- Purpose: lifts one corner of a 1.25 kg camera drone; turns anticlockwise seen from above.
- Class: 10 inch, 254 mm across.
- Thrust: about 3.1 N in hover near 4,600 rpm, and 9.3 N at 8,000 rpm with at most 0.16 N m.
- Motor, measured from its top face (z = 0): an M5 shaft, threaded from z = 3 up to z = 10.5. The top face is flat to 25 mm diameter and serrated where it drives the hub. A lock nut 4 mm high and 8 across flats clamps from above.
- The next rotor's axis is 268 mm away.
- Outdoors, with knocks from grass and twigs; changed in the field.
- 6,000 a year.

Twisted blades at 6,000 a year call for moulding. PA6-GF30 is stiff enough to hold the twist and tough enough for twigs.

Three blades share the thrust. The pitch is 127 mm, and the chord is widest, 19.4 mm, at a third of the blade, tapering to 4.6 mm at the tip. Thickness falls from 2.4 to 1 mm. At 8,000 rpm a 3 g blade pulls 0.003 x 0.057 x 838² = 120 N, about 12 MPa on 10 mm² at the hub. Thrust adds bending there, so a spin test must prove the root.

A true helix would stand so steep near the hub that the blade dips into the motor's top. I level the angle off at 30°. The blade's thickness is laid off along the axis, so a plain two-part mould opens that way. The hub narrows upward by 1°; if it did so under the blades too, it would catch the lower mould half there by up to 0.07 mm. So under each blade its wall stands out by 0.1 mm at the foot and narrows downward by 1°. The sides of that wall lean by 6° or more, so the mould halves meet there without rubbing. The blade edges keep a 0.7 mm land, so they fill and the mould has no knife edges.

The hub is 13 mm across and 5.5 high; with the nut it reaches z = 9.5, and the nut sits wholly on the thread, which ends at z = 10.5. Its bore is 5.05 mm.

CAD program (build123d, mm):

```python
"""Propeller CCW."""

import math
from build123d import *

PROP_R, PROP_PITCH, BLADES, ROOT_ANGLE = 127, 127, 3, 30
HUB_D, HUB_H, HUB_BORE = 13, 5.5, 5.05
FOOT_D, FOOT_REACH, FOOT_LEAN = 13.2, 1.2, 0.6  # the hub's wall under each blade: diameter at its foot, reach in half chords of the root, spread of its sides
BLADE_CHORDS = [5.6, 8.2, 12, 15.7, 18.3, 19.4, 19.2, 18.2, 16.8, 15.3, 13.7, 12.1, 10.4, 8.6, 6.7, 4.6]
BLADE_ROOT, BLADE_THICK, BLADE_HEIGHT, BLADE_LAND, BLADE_CAMBER = 4, (2.4, 1), (2.75, 4.2), 0.7, 0.03


def blade_stations():
    """Radius, chord, thickness and height of each section."""
    spans = [n / (len(BLADE_CHORDS) - 1) for n in range(len(BLADE_CHORDS))]
    return [(BLADE_ROOT + span * (PROP_R - BLADE_ROOT), chord, BLADE_THICK[0] + span * (BLADE_THICK[1] - BLADE_THICK[0]), BLADE_HEIGHT[1] - (1 - span) ** 4 * (BLADE_HEIGHT[1] - BLADE_HEIGHT[0]))
            for span, chord in zip(spans, BLADE_CHORDS)]


def blade_line(station, share, hand):
    """A point on a blade's camber line; share runs from -1 at the trailing edge to 1 at the leading edge."""
    radius, chord, _, height = station
    angle = (math.atan(PROP_PITCH / (2 * math.pi * radius)) ** -6 + math.radians(ROOT_ANGLE) ** -6) ** (-1 / 6)  # a true helix, which levels off toward the root
    return Vector(radius, hand * share * chord / 2 * math.cos(angle), height + share * chord / 2 * math.sin(angle) + BLADE_CAMBER * chord * (0.5 - share**2))


def blade_section(station, hand):
    shares, fullness = (-1, -0.4, 0.35, 0.8, 1), (0, 0.65, 1, 0.6, 0)
    half = [Vector(0, 0, (BLADE_LAND + (station[2] - BLADE_LAND) * full) / 2) for full in fullness]
    back, face = ([blade_line(station, share, hand) + rise * way for share, rise in zip(shares, half)] for way in (1, -1))
    with BuildLine() as section:
        Spline(*back)
        Line(back[-1], face[-1])
        Spline(*reversed(face))
        Line(face[0], back[0])
    return Face(section.wire())


hand = 1

with BuildPart() as blade:
    loft([blade_section(station, hand) for station in blade_stations()])
with BuildPart() as foot:  # narrows downward, so that the lower mould half draws off; its top lies within the blade
    with BuildSketch():
        Circle(FOOT_D / 2)
    extrude(amount=HUB_H, taper=-1)
    left, right = (blade_line(blade_stations()[0], hand * share, hand) for share in (-FOOT_REACH, FOOT_REACH))
    with BuildSketch(Plane.YZ.offset(BLADE_ROOT)):
        Polygon((left.Y - FOOT_LEAN, -1), (right.Y + FOOT_LEAN, -1), (right.Y, right.Z), (left.Y, left.Z), align=None)
    extrude(amount=HUB_D / 2, mode=Mode.INTERSECT)
with BuildPart() as prop:
    with BuildSketch():
        Circle(HUB_D / 2)
    extrude(amount=HUB_H, taper=1)
    with PolarLocations(0, BLADES):
        add(foot.part)
        add(blade.part)
    with Locations((0, 0, HUB_H)):
        Hole(HUB_BORE / 2)

result = prop.part
```
